- Carries one front caster of an indoor robot on a rocking wheel carrier.
- Datum: the caster's swivel axis and the floor.
- Caster: plate 60 × 60, top face 100 mm up, four 6.6 mm holes on 46 × 46 for M6 screws from below.
- Carrier: vertical seat 54 mm behind the axis, from 64 to 100 mm up and 30 wide. Its centre is 21 mm outboard of the axis, with M6 threads 7 mm either side of that centre, 77 mm up. Above 100 mm the carrier stands 0.5 mm further forward.
- The robot's other side is the mirror image.
- A fixed bridge lies 38 mm inboard of the axis at the same height. The arm rocks 7.5° each way.
- Load: 353 N upward, half the loaded robot, up to 20 mm ahead of the axis.
- 3,000 a year.

A single bend joins the level caster plate to the carrier's upright seat, so the arm is an angle of 5 mm S235, laser cut, folded and zinc plated. The caster's M6 threads are tapped straight into the shelf.

The arm is 70 mm wide, which leaves 3 mm to the fixed bridge. Its flange has four holes where each carrier uses two. The same piece then fits left and right.

The flange bends hardest at the foot of the bend, where its top bears on the carrier. Only 29 of its 70 mm are backed there. The load acts 71.5 mm ahead of the flange's middle: 353 × 71.5 = 25 N m, and 25,200 / (29 × 5² / 6) = 209 MPa, against a yield of 235. That leaves only 11%. The carrier holds the flange off centre, so local stress is higher and needs a load test. If the arm stays bent after it, 6 mm sheet brings the sum down to 144 MPa.

An upward load presses the flange's top against the carrier and pulls at its foot. The screws sit low, about 18 mm below that contact, and see roughly 700 N of pull each.

The part in CadQuery (millimetres):

```python
"""Caster arm. x counts from the caster's axis, y from a line 136 behind it, and z from the shelf's underside, 100 above the floor; the flange has holes for the left carrier and for the right."""

import cadquery as cq

CLEAR = {3: 3.4, 4: 4.5, 5: 5.5, 6: 6.6}  # ISO 273 medium
CARRIER_X = 135
CARRIER_Y = (-82, 51)
CASTER_H = 100
CASTER_HOLES = 46
FRONT_CASTER = (114, -136)
ARM_T = 5
ARM_W = 70
ARM_FOOT = 68
ARM_SCREWS = [(-7, 77), (7, 77)]


def left_and_right(places, x=0):
    return [(side * x + dx, y) for side in (-1, 1) for dx, y in places]


ARM_HOLES = left_and_right(ARM_SCREWS, CARRIER_X - FRONT_CASTER[0])

bend, nose = CARRIER_Y[0] - 2 * ARM_T, FRONT_CASTER[1] - CASTER_HOLES / 2 - 9
height = ARM_FOOT - CASTER_H

# Shelf and flange, bent down at an inner radius of ARM_T
arm = (
    cq.Workplane("YZ")
    .moveTo(nose, 0)
    .lineTo(bend, 0)
    .tangentArcPoint((ARM_T, -ARM_T))
    .lineTo(bend + ARM_T, height)
    .lineTo(CARRIER_Y[0], height)
    .lineTo(CARRIER_Y[0], -ARM_T)
    .tangentArcPoint((-2 * ARM_T, 2 * ARM_T))
    .lineTo(nose, ARM_T)
    .close()
    .extrude(ARM_W / 2, both=True)
    .faces("<Y")
    .edges("|Z")
    .fillet(8)
)

caster_holes = (
    cq.Workplane("XY", origin=(0, FRONT_CASTER[1], 0))
    .rarray(CASTER_HOLES, CASTER_HOLES, 2, 2)
    .circle(6 / 2)
    .extrude(ARM_T)
)
carrier_holes = (
    cq.Workplane("XZ", origin=(0, CARRIER_Y[0], -CASTER_H))
    .pushPoints(ARM_HOLES)
    .circle(CLEAR[6] / 2)
    .extrude(ARM_T)
)

result = arm.cut(caster_holes).cut(carrier_holes)
```
